A controller's tongue slides into a dock in a toy's stern and has to lock there by itself until a thumb lets it go. When the tongue is home, the square face of the notch in its top, 8.5 mm wide and 2.2 deep, lies 13.2 mm inside the stern. Above the dock's 1.2 mm roof is an upright guide, 8.5 mm wide and 10.5 long, centred 10 mm inside the stern and closed 17.6 mm above the roof's underside; a hole 8.5 x 7.2 mm leads down from it. The guide's wall toward the stern has a slot 8.8 mm wide, from 12.4 to 17.6 mm above the roof's underside. A coil spring 5.5 mm across, 17 long when free, presses from the guide's top. The stern has a thumb window, 14 mm wide and from 2.5 to 18 mm above the roof's underside, and may hit walls in reverse. A return spring and the toy's weight pull on the lock with 20 N.

Locking by itself means a ramp on the side where the tongue arrives and a square face on the other. I mould the latch in acetal so that it slides freely in its guide. The nose reaches 2 mm below the dock's roof and is 7.4 mm wide, so with the tongue up against the roof 20 N presses on its face with only 1.4 MPa. The ramp slopes at 30 degrees.

The square face stands 12.3 mm inside the stern, 0.9 short of the notch's face when the tongue is home. The latch thus drops before the end of the push, and the tongue settles back by about 1 mm.

The body is 8 x 10 mm and 14 high, and can rise 2.4, enough to clear its 2 mm bite. The spring stands in a deep bore, which keeps it straight in the short space. A 2.4 mm thick tab at the top reaches into the thumb window but ends 0.5 mm inside the stern, so a wall never strikes it.

CAD program (build123d, mm):

```python
"""Dock latch. Its shoulder lies on z = 0. The tongue lifts it by the ramp, the square face locks, and a thumb lifts the tab to let go."""

import math
from build123d import *

THIN = 1.5
DRAFT = 1
STERN_Y = 61
LATCH_Y = 51
LATCH_L = 10
LATCH_W = 8
LATCH_H = 14
LATCH_BITE = 2
LATCH_NOSE, LATCH_LEAD, LATCH_TAB_T = 3.1, 30, 2.4  # half length and slope of its nose; thickness of its thumb tab
LATCH_TAB_SUNK = 0.5
LATCH_SPARE = 0.8  # its square face stands back, so that it drops before the tongue is home
LATCH_SPRING_D = 5.5
RIB = 1.2
SIDE = Plane.YZ  # sketches of the side view, raised along x


def sense(points):
    """1 if the polygon runs anticlockwise, else -1."""
    return 1 if sum(a[0] * b[1] - b[0] * a[1] for a, b in zip(points, points[1:] + points[:1])) > 0 else -1


def outline(points, radius=0):
    with BuildSketch() as sketch:
        Polygon(*[p[:2] for p in points[::sense(points)]], align=None)
        for u, v, sweep in [p for p in points if p[2:]]:
            fillet(sketch.vertices().sort_by_distance((u, v, 0))[0], abs(sweep))
        if radius:
            fillet(sketch.vertices(), radius)
    return sketch.sketch


def corners(u0, u1, v0, v1, grow=0):
    return [(u0 - grow, v0 - grow), (u1 + grow, v0 - grow), (u1 + grow, v1 + grow), (u0 - grow, v1 + grow)]


def rect(u0, u1, v0, v1, grow=0, radius=0):
    return outline(corners(u0, u1, v0, v1, grow), radius)


def tan(angle):
    return math.tan(math.radians(angle))


def pad(sketch, start, end, angle=DRAFT, on=Plane.XY):
    """The sketch extruded from start to end, narrowing by the draft angle (widening if it is negative)."""
    way = Vector(0, 0, math.copysign(1, end - start))
    with BuildPart() as feature:
        extrude(Pos(0, 0, start) * sketch, abs(end - start), dir=way, clean=False)
        if angle:
            draft([f for f in feature.faces() if abs(f.normal_at().Z) < 0.5], Plane((0, 0, start), z_dir=way), angle)
    return feature.part.solid().moved(on.location)


def turned(profile, at=(0, 0), on=Plane.XY):
    """A profile of (radius, height) revolved about the plane's normal."""
    with BuildPart() as feature:
        revolve(Plane.XZ * outline(profile), Axis.Z, clean=False)
    return feature.part.solid().moved(on.location * Pos(*at))


def seat(at, d, mouth, floor, on=Plane.XY, angle=0):
    """Bore for a pin or shaft, d across at its floor, with its lead-in. Only a long one has draft."""
    lead, r = math.copysign(0.3, floor - mouth), d / 2 + abs(floor - mouth) * tan(angle)
    return turned([(0, mouth), (r + 0.2, mouth), (r, mouth + lead), (d / 2, floor), (0, floor)], at, on)


half, foot, tip = LATCH_W / 2, LATCH_NOSE - 0.05, -RIB - LATCH_BITE
nose = [(LATCH_SPARE - LATCH_NOSE, 0), (LATCH_SPARE - foot, tip), (foot - LATCH_BITE / tan(LATCH_LEAD), tip), (foot, -RIB), (LATCH_NOSE, 0)]
with BuildPart() as latch:
    add(pad(rect(-half, half, -LATCH_L / 2, LATCH_L / 2), LATCH_H, 0, 0.5))
    add(pad(rect(-half + 0.3, half - 0.3, 0, STERN_Y - LATCH_TAB_SUNK - LATCH_Y, radius=1.5), LATCH_H, LATCH_H - LATCH_TAB_T, DRAFT))
    add(pad(outline(nose), -half + 0.3, half - 0.3, 0, SIDE))
    add(seat((0, 0), LATCH_SPRING_D + 0.2, LATCH_H, THIN, angle=0.5), mode=Mode.SUBTRACT)

result = latch.part
```
